Twelve stator coils are each wound over two end caps and paper, then pushed onto a tooth from outside. We need the cap for the front end, 600,000 a year. Measure x from the motor's axis out along the tooth, and z forward from the stack's middle. The tooth is 4.1 mm wide and ends at z = 27.0 to 27.25. The back of its shoe is at x = 15.25. The rotor bore has a radius of 14.5 mm. The yoke is pressed on last, over this end, and starts at x = 24.5. The coil runs from x = 15.38 to 24.18 in 0.67 mm wire, 1.65 mm deep at its inner end and 3.4 mm at its outer end. Paper 0.13 mm thick covers each side of the tooth and ends at z = 27.7. The next tooth stands 30° away. A bearing boss lies at z = 32, inside x = 18.3. Coils reach 115 °C and are potted in epoxy.

The cap keeps wire off the tooth's end in thin walls at 115 °C. PPS with 40% glass stays stiff there and fills such walls, and moulding suits the number.

A saddle 4.3 mm wide gives the tooth 0.1 mm of play a side. It is 1.3 mm thick, and its upper edges are rounded by 0.72 mm, so the wire doesn't bend over a sharp corner. It stops at x = 24.31, 0.19 mm short of the yoke that passes over it.

A cheek at the inner end stops the coil from sliding into the bore. It is 3 mm high, just over the saddle and the coil's first 1.65 mm. It starts at x = 14.55, outside the bore, and its 7.4 mm width leaves almost 0.4 mm to the next cheek. Shallow rebates in its foot take the ends of the paper, so no bare gap is left at the corner. The cheek has 0.5° of draft and the part is parted at its foot.

The part in OpenSCAD (millimetres):

```openscad
// Front bobbin cap. A saddle for the wire, and a cheek at the bore; the liners end in its rebates. It ends short of the yoke, which is pressed on over it.

$fn = 96;
eps = 0.01;

LAMINATION_T = 0.5;
LAYERS = 108;
STACK = LAMINATION_T * LAYERS;
TOOTH_W = 4.1;
SHOE_X = 15.25;
COIL_L = 8.8;
LINER_T = 0.13;  // the paper
POLE_PLAY = 0.1;  // the paper's play to the tooth
COIL_X0 = SHOE_X + LINER_T;
COIL_X1 = COIL_X0 + COIL_L;
PASSAGE_W = TOOTH_W + 2 * POLE_PLAY;
PASSAGE_L = STACK + LAMINATION_T;  // a stack's height strays by up to one layer
SADDLE_T = 1.3;  // the cap under the wire
TUBE_R = 0.85;  // the wire's bend round it
TUBE_L = PASSAGE_L + 2 * SADDLE_T;
LINER_L = TUBE_L - 2 * TUBE_R;
CAP_X0 = 14.55;
CAP_W = 7.4;
CAP_CHEEK_H = 3;
CAP_DRAFT = 0.5;

foot = PASSAGE_L / 2;

// A block drawn up along z from its foot; its sides lean in by the draft angle.
module cap_block(x0, x1, width, foot, top) {
    length = x1 - x0;
    lean = (top - foot) * tan(CAP_DRAFT);
    translate([(x0 + x1) / 2, 0, foot])
        linear_extrude(top - foot, scale = [1 - 2 * lean / length, 1 - 2 * lean / width])
            square([length, width], center = true);
}

// The saddle's section, rounded at the top where the wire bends over it.
module saddle_section() {
    r = TUBE_R - LINER_T;
    x = PASSAGE_W / 2 - r;
    y = SADDLE_T - r;
    step = 360 / $fn;
    polygon(concat(
        [[-PASSAGE_W / 2, 0], [PASSAGE_W / 2, 0]],
        [for (a = [0:step:90]) [x + r * cos(a), y + r * sin(a)]],
        [for (a = [90:step:180]) [-x + r * cos(a), y + r * sin(a)]]
    ));
}

module saddle() {
    translate([SHOE_X - eps, 0, foot])
        rotate([90, 0, 90])
            linear_extrude(COIL_X1 + LINER_T - SHOE_X + eps)
                saddle_section();
}

// The room of the liners' ends, across the cheek's foot.
module liner_room() {
    translate([SHOE_X, -CAP_W / 2 - eps, foot - eps])
        cube([COIL_X0 - SHOE_X + eps, CAP_W + 2 * eps, LINER_L / 2 - foot + eps]);
}

union() {
    saddle();
    difference() {
        cap_block(CAP_X0, COIL_X0, CAP_W, foot, foot + CAP_CHEEK_H);
        liner_room();
    }
}
```
